A drone's motion sensor sits on a board 10 x 18 x 1 mm that floats in a soft rubber cradle. Board and cradle together weigh only about 1 g, too little for the cradle to filter the rotors' 110 Hz. This part adds the missing mass.

Requirements:
- The cradle's stiffness is up to about 460 N/m (estimate). The natural frequency must come below 55 Hz.
- It fixes to the board's flat underside and may not stand out beyond its edges.
- Solder pads at 7 mm from the board's middle, toward one short end, need 1.5 mm free around them.
- The deck is 5 mm below the board; keep 1.5 mm of that free for the cradle's lip and for movement.
- A compass is near: nothing magnetic.
- 100,000 a year, at very low cost.

For 55 Hz at 460 N/m the sprung mass must be 460/(2π x 55)² = 3.9 g, so the weight has to bring about 2.9 g. Without it the board would resonate at some 108 Hz, right on the rotors.

The free area under the board is 10 mm wide and up to 14.5 mm long, and 3.5 mm high. Aluminium filling all of that weighs 1.4 g, which isn't enough. Plain steel is magnetic. Brass does it: 10 x 13 x 3 mm weighs 3.3 g, and the frequency comes to about 52 Hz.

A plain block needs no tool. It is sawn in 13 mm lengths from flat bar of 10 x 3 mm, so the saw makes only the two ends, where tolerance doesn't matter. The full flat face gives the adhesive 130 mm².

The model, in build123d:

```python
"""Inertial weight. x = y = 0 is the block's middle, which sits 1.5 mm from the board's middle, away from the solder pads; the face at z = 3 is glued to the board."""

from build123d import *

IMU_WEIGHT = (10, 13, 3)


class Pad(BasePartObject):
    """A rib, block or pocket: wide by long at the level `root`, and drafted toward the level `tip`."""

    def __init__(self, wide, long, root, tip, draft=0.0, corner=0.0, mode=Mode.ADD):
        with BuildPart() as pad:
            with BuildSketch(Plane((0, 0, root), (1, 0, 0), (0, 0, tip - root))):
                RectangleRounded(wide, long, corner) if corner else Rectangle(wide, long)
            extrude(amount=abs(tip - root), taper=draft)
        super().__init__(pad.part, mode=mode)


size = IMU_WEIGHT
corner = 0

with BuildPart() as unit:
    Pad(*size[:2], 0, size[2], corner=corner)

result = unit.part
```
